Background: a metal channel in front of two servos carries a robot's thigh. This is the front half of the cover over it, left leg. Datum: middle of the hip's pitch axis; (outward, up) in mm, depth positive to the back.

1. The rear half meets it at depth 2.
2. The channel's front face is at depth −13. It spans −12.5 to 16 outward and −15.5 to −61.5 in height; a tongue 17 wide runs on down behind the kneecap.
3. Screws from behind pass it at (−4.5, −38.5) and (8, −38.5), and reach 5 past that face.
4. The knee axis is at (3.5, −77), with round caps 23 across at its ends. A kneecap disc, 31.5 across, is fixed in front at (3.5, −76).
5. Above, the hip cover leaves a 19 mm radius about the datum axis.
6. With the leg raised 90°, the hip's fork, 25 wide, stands up through the top from depth −6.5 backward.
7. The robot's middle plane is 55 inward.
8. Knocks only; 100 a year.

The channel fills most of the front, so the shell is shaped round it. The hollow behind its skin clears the channel by 0.7 mm at the nearest bend, and by more elsewhere. It is open to the back, so that the half draws straight off forward.

Two posts, 5.5 mm across, stand on the channel's face. The skin slopes in close over them, so the pilot holes are only 5.6 mm deep for 5 mm of screw; deeper ones would risk breaking through.

The top edge stays 18 mm from the hip axis, inside the 19 allowed. A slot from depth −7.6 backward lets the fork through with 1.1 mm to spare. Below, a round cut leaves 0.5 mm at the sides of the kneecap, which stays on the metal; a flat-topped notch leaves 1.75 mm above it.

At its widest the thigh reaches 31 mm inward, well short of the middle plane. I print it in PA12 powder with a 1.2 mm skin, 1.8 mm at the parting, and paint it.

The round cut for the hip's servo and fork ends 11.9 mm inward. Run out to 13.5, as the slot is, it would thin that skin to 0.5 mm at (−13.5, 1), too little for knocks; beyond the cut, the hollow alone clears the fork by 0.7 mm. Beside the kneecap the inward lower corner would run out to a feather edge, so the half ends at height −69.5, where 1.2 mm is left.

The model, in build123d:

```python
"""Left thigh front."""

from functools import cache
from build123d import *

THIGH, KNEE_OUT = 77, 3.5
CASE_T = 20  # along the shaft
SPAN = 21  # over horn and idler
LEG_W = 22
LEG_NOSE = 11
LEG_TAIL = 29
SHEET, BEND_R = 2, 2
FORK_PLAY = 0.04
FORK = SPAN + FORK_PLAY
YOKE_W = FORK + 2 * SHEET
TAPPING_CLEAR, TAPPING_PILOT, TAPPING_HEAD = 2.5, 1.7, 4.8
THIGH_POSTS, THIGH_FOLD = [(-4.5, -38.5), (8, -38.5)], (-61.5, -15.5)
LEAD_D = 1.5
LEAD_NOTCH = 5.5
THIGH_LEADS = (-19.5, -22)
KNEE_CAP, KNEECAP = (23, 8.5, 4.5), (31.5, 8.5, 2)
KNEECAP_UP = 1
WALL = 1.8
THIN_SKIN = 1.2
LIP, LIP_PLAY = 1.5, 0.2  # tongue between two halves
PLAY = 0.3
POST_D = 5.5
SLEEVE_D = 7.2
LIMB_SCREW_L, LIMB_TIP_ROOM = 9.5, 0.6  # tapping screws of the limbs' shells
THIGH_GRIP = 2.5  # under a screw's head; more than a wall, because the thigh's front slopes in over the tip
THIGH_SKIN = [(-15.6, -10, 13.3), (15.6, -10, 15), (3.9, -23.5, -29.6), (-31.3, -4.3, -13.2), (28.9, -3.7, -9.5), (-5.8, -21, -58), (12.6, -21, -58),
              (-11.9, -19.1, -72), (19.6, -17.6, -70), (-21, 1, 13.3), (-21, 8, 13.3), (15.8, 6, 14.6), (-15.8, 26.5, 2), (15.8, 26.5, 2), (3.9, 29, -29.6),
              (-31.3, 10, -13.2), (28.9, 10, -9.5), (-8.5, 13.6, -56.5), (15.5, 13.6, -56.5), (-12.6, 3.1, -71.5), (19.4, 3.1, -71.5)]
THIGH_TONGUE = (-58, 0)
THIGH_PARTING = 2
HIP_FORK_ROOM = (-7.6, 30)
HIP_CUT_IN = 11.9  # the round cut at the hip ends here inward; further out it would thin the sloping skin
KNEECAP_NOTCH = [(9, -58.5), (12, -67)]
THIGH_END = -69.5  # further down, the kneecap's cut would leave a feather edge
CUT = Mode.SUBTRACT
TO_KNEE = Pos(KNEE_OUT, 0, -THIGH)


def mirrored_points(points):
    return points + [(-x, z) for x, z in reversed(points) if x]


def across(y):
    """The sketch plane at y, with the piece's own x and z; it extrudes toward the front."""
    return Plane.XZ.offset(-y)


def block(x, y, z):
    """A box between two values each of x, y and z."""
    return Solid.make_box(abs(x[1] - x[0]), abs(y[1] - y[0]), abs(z[1] - z[0]), Plane((min(x), min(y), min(z))))


def rods(d, points, y0, y1):
    """Round bars along y, through points (x, z)."""
    return [Solid.make_cylinder(d / 2, abs(y1 - y0), Plane((x, min(y0, y1), z), z_dir=(0, 1, 0))) for x, z in points]


def drum(r, x0, x1, y=0, z=0):
    """A round bar along x."""
    return Solid.make_cylinder(r, x1 - x0, Plane((x0, y, z), z_dir=(1, 0, 0)))


def prism_y(outline, y0, y1):
    return Solid.extrude(Face(Wire.make_polygon([(x, y0, z) for x, z in outline])), (0, y1 - y0, 0))


@cache
def convex(corners, wall):
    with BuildPart() as body:
        ConvexPolyhedron(corners)
        if wall:
            for facet in [Plane(face) for face in body.faces()]:
                split(bisect_by=facet.offset(-wall), keep=Keep.BOTTOM)
    return body.part


def faceted(corners, wall=0):
    """The convex body between corners; with wall, the room inside it."""
    return convex(tuple(corners), wall)


def shell_room(body, thin, parting, *seats):
    """The room in a shell whose wall is thin, and keeps its full thickness beside the parting and in the blocks seats. body(wall): the room within an even wall."""
    with BuildPart() as room:
        add(body(thin))
        add([block((-99, 99), (parting - 3, parting + 4), (-500, 500)), *seats], mode=CUT)
        add(body(WALL))
    return room.part


def half_shell(skin, room, parting, half, lip):
    """The front (-1) or rear (1) half of a hollow skin. Between the heights lip, a tongue on the front half stands in a rebate of the rear one."""
    rim = section(skin, across(parting), mode=Mode.PRIVATE).faces().sort_by(SortBy.AREA)[-1]
    rim = Face(rim.outer_wire().offset_2d(-WALL / 2 + half * LIP_PLAY / 2, kind=Kind.INTERSECTION))
    step = PLAY * (half > 0)
    with BuildPart() as tongue:
        extrude(rim, amount=LIP + step, dir=(0, 1, 0))
        add(block((-99, 99), (-99, 99), (lip[0] - step, lip[1] + step)), mode=Mode.INTERSECT)
        if half < 0:
            extrude(section(room, across(parting), mode=Mode.PRIVATE), amount=LIP, dir=(0, 1, 0), mode=CUT)
    with BuildPart() as shell:
        add(skin)
        add(room, mode=CUT)
        split(bisect_by=across(parting), keep=Keep.TOP if half < 0 else Keep.BOTTOM)
        add(tongue.part, mode=Mode.ADD if half < 0 else CUT)
    return shell.part


def inside(skin, solids):
    """Posts, cut off where they meet the skin."""
    with BuildPart() as posts:
        add(solids)
        add(skin, mode=Mode.INTERSECT)
    return posts.part


def limb_half(corners, parting, half, lip, posts, web, spar=None, grip=WALL):
    """Half a limb's shell. Tapping screws from behind clamp the spar's web, whose front face lies at y = web, between the posts of the two halves.
    spar: room kept free for it in the front half; grip: what a screw holds of the rear post."""
    skin, head = faceted(corners), web + SHEET + grip
    with BuildPart() as shell:
        add(half_shell(skin, shell_room(lambda wall: faceted(corners, wall), THIN_SKIN, parting), parting, half, lip))
        if half < 0:
            if spar:
                add(spar, mode=CUT)
            add(inside(skin, rods(POST_D, posts, -40, web)))
            add(rods(TAPPING_PILOT, posts, head - LIMB_SCREW_L - LIMB_TIP_ROOM, web), mode=CUT)
        else:
            add(inside(skin, rods(SLEEVE_D, posts, web + SHEET, 40)))
            add(rods(TAPPING_CLEAR, posts, web + SHEET, 40), mode=CUT)
            add(rods(TAPPING_HEAD, posts, head, 40), mode=CUT)
    return shell.part


KNEECAP_AT = (KNEE_OUT, KNEECAP_UP - THIGH)


def servo_room(servo, width, tail, front=0, back=0):
    """The room of a servo, and of the web on its front or back."""
    return block((-CASE_T / 2 - PLAY, CASE_T / 2 + PLAY), (-width / 2 - front - PLAY, width / 2 + back + PLAY), (0, tail + 1)).moved(servo)


def channel_room(x0, x1, z):
    """The room of a leg spar's channel, whose flanges' outer faces lie at x0 and x1; it is open to the back, so that the shell draws off."""
    front = -LEG_W / 2 - SHEET
    with BuildPart() as room:
        add(block((x0 - PLAY, x1 + PLAY), (front - PLAY, THIGH_PARTING), z))
        fillet(room.edges().filter_by(Axis.Z).group_by(Axis.Y)[0], SHEET + BEND_R)
    return room.part


def thigh_half(half):
    fork = YOKE_W / 2 + 1
    with BuildPart() as part:
        spar = channel_room(-YOKE_W / 2, KNEE_OUT + YOKE_W / 2, (THIGH_FOLD[0] - 0.5, THIGH_FOLD[1] + 0.5))
        add(limb_half(THIGH_SKIN, THIGH_PARTING, half, THIGH_TONGUE, THIGH_POSTS, -LEG_W / 2 - SHEET, spar, THIGH_GRIP))
        add(block((-fork, fork), HIP_FORK_ROOM, (-2, 20)), mode=CUT)
        add(drum(LEG_NOSE + 0.6, -HIP_CUT_IN, fork), mode=CUT)
        add(servo_room(TO_KNEE, LEG_W, LEG_TAIL, front=SHEET), mode=CUT)
        add(drum(KNEE_CAP[0] / 2 + 0.8, -40, 40, 0, -THIGH), mode=CUT)
        add(rods(KNEECAP[0] + 1, [KNEECAP_AT], -30, 0), mode=CUT)
        add(prism_y([(KNEE_OUT + x, z) for x, z in mirrored_points(KNEECAP_NOTCH)], -30, -LEG_W / 2), mode=CUT)
        add(block((-40, 40), (-40, 40), (-THIGH - 10, THIGH_END)), mode=CUT)  # the lower end
        if half > 0:
            add(block((KNEE_OUT - 3, KNEE_OUT + 3), (0, LEG_W / 2 + 3), (-THIGH, LEG_TAIL - THIGH)), mode=CUT)  # the lead's way to the shin
            add(block((-LEAD_NOTCH / 2, LEAD_NOTCH / 2), (LEG_W / 2, 40), (THIGH_LEADS[1] - LEAD_D, 0)), mode=CUT)  # the leads' way in from the hip
    return part.part


@cache
def make_left_thigh_front():
    return thigh_half(-1)


result = make_left_thigh_front()
```
